- Takes the moving end of a draw-wire sensor, so that the sensor can read how high a fork carriage stands.
- The wire hangs vertically, 27 mm from the flat side of a steel cheek on the carriage. The cheek's rear edge is 18 mm behind the wire; toward the front it runs on for 76 mm.
- Wire end: an M4 stud, 7 mm long, screwed in from above, with a hexagon 7 mm across flats.
- Motion: 100 mm up and down with the carriage. The wire must stay vertical.
- Load: only the light pull of the sensor's spring drum, plus the odd knock during assembly.
- 40 a year.

A spring drum pulls with very little, so a knock from a spanner is the harder case, and a short stout tongue answers both. I cut it from 8 mm S355 plate, which takes the whole 7 mm stud in a tapped M4 hole with no nut below.

The hole sits 27 mm from the welded edge, straight under the wire. The tongue runs 10 mm past it, and its two free corners are rounded to 8 mm.

At 24 mm wide it reaches 12 mm behind the wire. That stays 6 mm inside the cheek's rear edge and leaves room for the weld.

Laser cutting gives the outline, and the tab is powder coated with the carriage.

The part in CadQuery (millimetres):

```python
"""Wire tab."""

import cadquery as cq

FORK_X = 180  # from the carriage's middle to the middle of each fork
FORK_W = 180
FORK_SIDE_T = 10
INNER_T = 15
CHEEK_IN = FORK_X - FORK_W / 2 + FORK_SIDE_T
TAB_T = 8
WIRE_AT = (142, -32)

TAB_BACK = CHEEK_IN + INNER_T - WIRE_AT[0]

result = (
    cq.Workplane("XY")
    .moveTo(TAB_BACK, -12)
    .lineTo(10, -12)
    .lineTo(10, 12)
    .lineTo(TAB_BACK, 12)
    .close()
    .extrude(-TAB_T)
    .edges("|Z and >X")
    .fillet(8)
    .cut(cq.Workplane("XY").circle(2).extrude(-TAB_T))
)
```
